Please design the upper housing of a floor-standing cleaning station. Datum: mid-width, front, underside.

- Top: z 242, 402 by 286, corners 30, under a lid.
- Below: four posts, 7 across, rise to z 7 at (±182,44) and (±172,258) and take 3.5 screws.
- Tank insert, rim 396 by 280, 10 kg full: drops in flush, 3.5 screws at z 74 at (-130,35), (-130,237), (0,35), (0,237), (160,190).
- Units up to 58 high on the floor, two 2.9 screws each along x: pump (-135,100) pitch 64; air pump (-55,100) 74; valve (15,90) 44; 230 V heater (-90,165) 130.
- Passing through: blower 114 across (130,95); pipe 32 (118,224); hose and lead bundles up to 28 at (-40,255) and (-60,52), 24 at (-150,248).
- Spilt water may leave only by a hose at (-8,250).
- Rear hand opening 290 by 60 at z 51, under a flush 2 mm panel, screws 300 apart.

50,000 a year.

Mains parts stand inside, so the material is ABS V0. One deep moulding gives walls, floor and bosses together, and only the rear opening needs a slide.

The floor is a pan. Each passage has a kerb 10 mm high, and the only low way out is a spout with a 5 mm bore. The units stand on 8 mm bosses, so the tallest ends at 3 + 8 + 58 = 69, below the insert at 74.

Five posts carry the insert. They are cored from below to avoid thick plastic, and their screw holes end blind, so no water gets through. Sockets in the floor drop over the four posts beneath.

The wall is 2.6 at the rim, where the insert fits inside it. It grows to about 4.2 at the waist, because the inside has more draft than the outside. Below the waist the wall slopes inwards at 15 degrees. The rear opening has a rebate, so the panel lies flush.

The model, in build123d:

```python
"""Shell. Its floor is a pan: every hole has a kerb, and the one way out is the drain.

The underside lies at z = 188 here, so all heights are 188 more than from the brief's datum."""

import math
from build123d import *

SKIN = 3
SHELL_WALL = 2.6
DRAFT = 1
DEEP = 0.6
CORED = 0.5
FILLET = 1.1
THIN_FILLET = 0.8
SMALL, MEDIUM, LARGE = 2.2, 2.9, 3.5  # thread-forming screws
PILOT = {SMALL: 1.7, MEDIUM: 2.3, LARGE: 2.8}
CLEAR = {SMALL: 2.6, MEDIUM: 3.4, LARGE: 4.2}
BOSS = {SMALL: 4.8, MEDIUM: 6, LARGE: 7}
HEAD = {SMALL: (4.2, 1.8), MEDIUM: (5.5, 2.4), LARGE: (6.6, 2.9)}
REACH = 320  # side openings run out this far, as their mould slides do
STATION_W = 402
STATION_D = 286
CORNER = 30
SHELL_Z = 188
CREASE_Z = 202
LID_Z = 430
BEVEL = 15  # degrees: the chamfers of shell and lid
DIMPLE_H = 0.6
PANEL_GATE = 8
SHELL_SCREWS = [(x * s, y) for s in (-1, 1) for x, y in ((182, 44), (172, 258))]
WELL_Z = 262
DECK_SCREWS = [(-130, 35), (-130, 237), (0, 35), (0, 237), (160, 190)]
BLOWER = (130, 95)
RISER = (118, 224)
RISER_D = 32
HOSE_WAY, WIRE_WAY, PUMP_WAY = (-40, 255), (-150, 248), (-60, 52)  # passages in the floor for hoses and leads
DRAIN = (-8, 250)
SPOUT = 8
KERB = 10
SEAT_Z = 195
SERVICE_W, SERVICE_H, SERVICE_Z, SERVICE_SCREWS, PANEL = 290, 60, 239, 300, 2  # the rear opening, by which hoses and plugs are reached
UNITS = {"clean pump": (-135, 100, 64), "air pump": (-55, 100, 74), "valve": (15, 90, 44), "heater": (-90, 165, 130)}  # x, y, screw spacing
UNIT_BOSS = 8


def lean(height, draft=DRAFT):
    return abs(height) * math.tan(math.radians(draft))


def disc(d, *centres):
    with BuildSketch() as sketch:
        with Locations(*(centres or [(0, 0)])):
            Circle(d / 2)
    return sketch.sketch


def poly(*corners):
    """Corners (x, y) or (x, y, radius)."""
    with BuildSketch() as sketch:
        Polygon(*[c[:2] for c in corners], align=None)
        for x, y, r in (c for c in corners if len(c) > 2 and c[2]):
            fillet(sketch.vertices().sort_by_distance((x, y, 0))[0], r)
    return sketch.sketch


def rect(x0, x1, y0, y1, r=0):
    return poly((x0, y0, r), (x1, y0, r), (x1, y1, r), (x0, y1, r))


def patch(w, h, *centres, r=0):
    with BuildSketch() as sketch:
        with Locations(*(centres or [(0, 0)])):
            RectangleRounded(w, h, r) if r else Rectangle(w, h)
    return sketch.sketch


def prism(sketch, start, end, draft=DRAFT, along="Z"):
    """The sketch, drawn at start, run to end; it narrows by the draft. Along X it is drawn in y, z; along Y in x, z."""
    plane, sign = {"X": (Plane.YZ, 1), "Y": (Plane.XZ, -1), "Z": (Plane.XY, 1)}[along]
    plane, way = plane.offset(start * sign), plane.z_dir * (end - start) * sign
    solids = [Solid.extrude(plane * face, way) for face in sketch.faces()]
    if draft:
        sides = lambda solid: [f for f in solid.faces() if abs(f.normal_at().dot(plane.z_dir)) < 0.5]
        solids = [s.draft(sides(s), Plane(plane.origin, z_dir=way), draft) for s in solids]
    return Part(solids)


def level_edges(form, z):
    return [edge for edge in form.edges() if all(abs((edge @ k).Z - z) < 0.001 for k in (0, 0.4, 1))]


def rounded(form, z, r):
    """The form, with its edges at this height rounded."""
    return Part([solid.fillet(r, level_edges(solid, z)) for solid in form.solids()])


def cup(sketch, start, end, r, draft=DRAFT):
    """An upright prism whose far end is rounded."""
    return rounded(prism(sketch, start, end, draft), end, r)


def blend(part, z, r):
    """Rounds the corners in which the last feature stands on the floor or roof at this height."""
    fillet([edge for edge in level_edges(part.part, z) if edge in part.edges(Select.LAST)], r)


def pad(*feature, **how):
    add(prism(*feature, **how))


def cut(*feature, **how):
    add(prism(*feature, **how), mode=Mode.SUBTRACT)


def take(*tools):
    add([solid for tool in tools for solid in tool.solids()], mode=Mode.SUBTRACT)


def bosses(points, root, top, screw, floor=None, blended=None):
    """Screw bosses, their pilot holes cored down to the floor. blended: the part on which their roots are rounded."""
    pad(disc(BOSS[screw] + 2 * lean(top - root, DEEP), *points), root, top, DEEP)
    if blended:
        blend(blended, root, THIN_FILLET)
    cut(disc(PILOT[screw] + 0.06, *points), top, root if floor is None else floor, CORED)


def posts(points, back, top, screw, wall, threaded=False, blind=False):
    """Tall posts, cored from the back of the floor. The screw lies inside, or bites in a boss at the tip; a blind one lets no water in."""
    way = math.copysign(1, top - back)
    shoulder, bore = top - way * (8 * threaded + 3 * blind), HEAD[screw][0] + 1 + 2 * lean(top - back, DEEP)
    pad(disc(bore + 3.2, *points), back + way * wall / 2, shoulder, DEEP)
    if threaded:
        pad(disc(BOSS[screw] + 0.2, *points), shoulder, top, DEEP)
    cut(disc(bore, *points), back, shoulder - way * 2, DEEP)
    cut(disc((PILOT if threaded else CLEAR)[screw], *points), top, shoulder + way * (0.4 if blind else -3), 0)


def spaced(x, y, span):
    return [(x - span / 2, y), (x + span / 2, y)]


def plan(inset):
    """The station's outline."""
    return rect(inset - STATION_W / 2, STATION_W / 2 - inset, inset, STATION_D - inset, CORNER - inset)


def service_outline(rim=1, less=0):
    return patch(SERVICE_W + 20 * rim - 2 * less, SERVICE_H + 8 * rim - 2 * less, r=3 + 2 * rim - less)


def service_opening():
    """The opening, the rebate for the rear panel, and the pilots of its screws."""
    behind = lambda sketch, start: prism(Pos(0, SERVICE_Z) * sketch, start, REACH, 0, "Y")
    relief = patch(PANEL_GATE + 4, SERVICE_H + 8 + 2 * DIMPLE_H, r=0.5)  # for the panel's gate mark, either way up
    rebate = behind(service_outline() + relief, STATION_D - 8) - prism(plan(PANEL), LID_Z, CREASE_Z, DEEP)
    return rebate + behind(service_outline(0), STATION_D - 8) + behind(disc(PILOT[MEDIUM], *spaced(0, 0, SERVICE_SCREWS)), STATION_D - 12)


floor, waist = SHELL_Z + SKIN, lean(LID_Z - CREASE_Z, DEEP)
ways = lambda more: disc(116 + more, BLOWER) + disc(RISER_D + 2 + more, RISER) + disc(30 + more, HOSE_WAY, PUMP_WAY) + disc(26 + more, WIRE_WAY)
with BuildPart() as part:
    pad(plan(0), LID_Z, CREASE_Z, DEEP)
    pad(plan(waist), CREASE_Z, SHELL_Z, BEVEL)
    ribs = prism(patch(6, 12, *spaced(0, STATION_D - 7.6, SERVICE_SCREWS)), floor, SERVICE_Z + 3, CORED)
    take(prism(plan(SHELL_WALL), LID_Z, CREASE_Z) - ribs, cup(plan(SHELL_WALL + lean(LID_Z - CREASE_Z)), CREASE_Z, floor, FILLET, BEVEL - 4) - ribs)
    posts(DECK_SCREWS, SHELL_Z, WELL_Z, LARGE, SKIN, True, True)
    bosses([p for unit in UNITS.values() for p in spaced(*unit)], floor, floor + UNIT_BOSS, MEDIUM)
    pad(ways(3.8), floor, floor + KERB)
    cut(ways(0), SHELL_Z, floor + KERB, CORED)
    pad(disc(13.6, *SHELL_SCREWS), floor, SEAT_Z + SKIN)
    cut(disc(8.4, *SHELL_SCREWS), SHELL_Z, SEAT_Z)
    cut(disc(CLEAR[LARGE], *SHELL_SCREWS), SEAT_Z, SEAT_Z + SKIN, 0)
    pad(disc(SPOUT, DRAIN), SHELL_Z, SHELL_Z - KERB)
    cut(disc(5, DRAIN), floor, SHELL_Z - KERB, CORED)
    take(service_opening())

result = part.part
```
